A slewing arm's bearing hub is bolted to the top of a fixed steel pipe, 190 outside with a 4 mm wall. Design the flange between them. The datum is the pipe's axis, with +x towards the end stop. The hub's pilot is 160 across and 20 long, and the hub below it is 156. Its 210 flange lies on yours and is held by eight M10 screws on a radius of 95, the first at 22.5° from +x, which reach 15 deep. The tilting load is 4.6 kN m from any side.

The flange also carries two polyurethane stops, back to back across +x, each 50 across and 30 high with an M10 stud 10 long. A 25 mm peg, circling at a radius of 210, hits them with 5.7 kN and must be free over at least 300°. We build 120 a year, for dusty sheds.

The worst screw sees 4 × 4.6 kN m / (8 × 0.19 m) = 12.1 kN. The screws stand right over the pipe's wall, so their holes are blind: drilled 20 deep in 24 mm plate, they leave 4 mm above the weld, and 1.4 mm under the drill's point. An outside of 210 leaves 5 mm beyond each thread.

The stops sit on a horn of the same S235 plate, 24 wide, with one tapped hole through it for both studs. At a radius of 203, stop and peg together take up 15° on each side, which leaves about 330°. Where the horn begins to widen, the blow bends it with 5.7 kN × 26 mm / 2,304 mm³ = 64 MPa.

The blank is laser-cut with stock on its face and in its bore. After welding to the pipe it is faced, bored to 160.1, drilled and tapped, since the weld would pull a finished seat out of true. A 1 mm chamfer leads the pilot in.

The model, in CadQuery:

```python
"""Top ring. The pedestal's flange. The horn for the swivel's two buffers points to +x."""

import math
import cadquery as cq


def sin(a):
    return math.sin(math.radians(a))


def cos(a):
    return math.cos(math.radians(a))


FLANGE_D = 210
TOP_RING_T = 24
HUB_PILOT = 160
RING_BORE, RING_LEAD = HUB_PILOT + 0.1, 1  # the top ring is faced and bored after welding
HUB_BOLTS = 8
HUB_BOLT = 10
HUB_BOLT_R = 95
HUB_BOLT_CORE = 8.5
HUB_BOLT_TAP = 17.5
HUB_BOLT_DRILL = 20
PEG_D, HORN_W, HORN_HALF = 25, 24, 26
BUFFER = (50, 30, 10, 10)  # across, high, stud, stud length
STOP_R = 210
HORN_ROOT = 18
SWIVEL_GAP = math.degrees(math.asin((HORN_W / 2 + BUFFER[1] + PEG_D / 2) / STOP_R))
HORN_X = STOP_R * cos(SWIVEL_GAP)


def hub_bolts(turn=0):
    """Centres of the hub's screws, the first half a pitch from +x; turn shifts them all, in degrees."""
    return [(HUB_BOLT_R * cos(angle), HUB_BOLT_R * sin(angle)) for angle in (turn + 360 * (k + 0.5) / HUB_BOLTS for k in range(HUB_BOLTS))]


root = (FLANGE_D / 2 * cos(HORN_ROOT), FLANGE_D / 2 * sin(HORN_ROOT))
horn = (
    cq.Workplane("XY")
    .polyline([
        (0, 0),
        (root[0], -root[1]),
        (HORN_X - HORN_HALF, -HORN_W / 2),
        (HORN_X + HORN_HALF, -HORN_W / 2),
        (HORN_X + HORN_HALF, HORN_W / 2),
        (HORN_X - HORN_HALF, HORN_W / 2),
        root,
    ])
    .close()
    .extrude(TOP_RING_T)
)

ring = (
    cq.Workplane("XY")
    .circle(FLANGE_D / 2)
    .extrude(TOP_RING_T)
    .union(horn)
    .faces(">Z")
    .workplane(origin=(0, 0, TOP_RING_T))
    .cskHole(RING_BORE, RING_BORE + 2 * RING_LEAD, 90)
    .pushPoints(hub_bolts())
    .cboreHole(HUB_BOLT_CORE, HUB_BOLT, HUB_BOLT_TAP, HUB_BOLT_DRILL)
)

# the buffers' stud hole, across the horn
stud_hole = (
    cq.Workplane("XZ", origin=(HORN_X, 0, TOP_RING_T / 2))
    .circle(BUFFER[2] / 2)
    .extrude(HORN_W / 2, both=True)
)

result = ring.cut(stud_hole)
```
